Operators thread welding wire through the left side of a robot's feeder housing several times a week, and this door closes it. The datum is the housing's rear left bottom corner. The housing is 245 mm long and 203 high, with a 35 mm chamfer along its top left edge. The fixed hood begins 70.5 mm across on the top. Two hinges stand on that joint, 26 and 209 mm forward; each has two M3 threads for the door, 64 mm across and 16 apart. A snap-in latch needs a cut-out 33 wide and 54 high, centred 129.5 mm forward, from 19 mm up. The wire runs 90 mm up and should be visible with the door shut, through a pane bonded inside. Spatter falls on it. 400 a year.

The door takes in the whole side, the chamfer and the top as far as the hinges. When it folds up, the wire drive is open from the side and from above.

One sheet of 1.5 mm steel with two 45° bends makes that shape, and the bends stiffen it along its length. It weighs about 0.65 kg, light enough to lift with a finger. It ends 69.5 mm across, which leaves a 1 mm seam to the hood.

Two windows, about 51 by 43 mm with 7 mm corners, show the wire; its line at 90 mm lies inside both. Two small windows keep a strip of steel between them, where one long opening would weaken the side. The latch's cut-out and four 3.4 mm hinge holes are cut by laser in the same pass. The sheet is powder coated once its end plates are welded in.

CAD program (FreeCAD, mm):

```python
"""Feeder door."""

import math
import FreeCAD as App
import Part
from FreeCAD import Vector

CLEAR = {3: 3.4, 4: 4.5, 5: 5.5, 6: 6.6, 8: 9, 10: 11, 12: 13.5}
FEEDER_L = 245
FEEDER_H = 203
FEEDER_CHAMFER = 35
HOOD_T = 1.5
DOOR_WINDOWS, LATCH_SLOT = [(50, 101, 84, 127, 7), (147, 199, 86, 129, 7)], (113, 146, 19, 73, 1.5)
DOOR_X = 70
DOOR_SEAM = 1
HINGES_Y = (26, 209)
HINGE_SCREWS = (6, 8)


def round_bends(solid, bends, r):
    """Round the edges along y that pass through the bends (x, z)."""
    middles = [Vector(x, FEEDER_L / 2, z) for x, z in bends]
    edges = [e for e in solid.Edges if any(e.CenterOfMass.distanceToPoint(m) < 0.01 for m in middles)]
    return solid.makeFillet(r, edges)


def oblong(y0, y1, z0, z1, r):
    """Cutter for a window with round corners in the upright wall."""
    box = Part.makeBox(HOOD_T + 2, y1 - y0, z1 - z0, Vector(-1, y0, z0))
    return box.makeFillet(r, [e for e in box.Edges if e.BoundBox.XLength > 1])


def hinge_screws(hand):
    """On the hood's top; hand is -1 for the door."""
    return [Vector(DOOR_X + hand * HINGE_SCREWS[0], y + v * HINGE_SCREWS[1], FEEDER_H) for y in HINGES_Y for v in (-1, 1)]


# The section of bent sheet, as (x, z); the inside radius is HOOD_T
shift = HOOD_T * math.tan(math.radians(22.5))
edge_x = DOOR_X - DOOR_SEAM / 2
outer = [(FEEDER_CHAMFER, FEEDER_H), (0, FEEDER_H - FEEDER_CHAMFER)]
inner = [(FEEDER_CHAMFER + shift, FEEDER_H - HOOD_T), (HOOD_T, FEEDER_H - FEEDER_CHAMFER - shift)]
section = [(edge_x, FEEDER_H), *outer, (0, 0), (HOOD_T, 0), *inner[::-1], (edge_x, FEEDER_H - HOOD_T)]
points = [Vector(x, 0, z) for x, z in section]
door = Part.Face(Part.makePolygon(points + points[:1])).extrude(Vector(0, FEEDER_L, 0))
door = round_bends(door, outer, 2 * HOOD_T)
door = round_bends(door, inner, HOOD_T)

cutters = [oblong(*window) for window in (*DOOR_WINDOWS, LATCH_SLOT)]
cutters += [Part.makeCylinder(CLEAR[3] / 2, HOOD_T + 2, p - Vector(0, 0, HOOD_T + 1)) for p in hinge_screws(-1)]
door = door.cut(cutters)

result = door
Part.show(result)
```
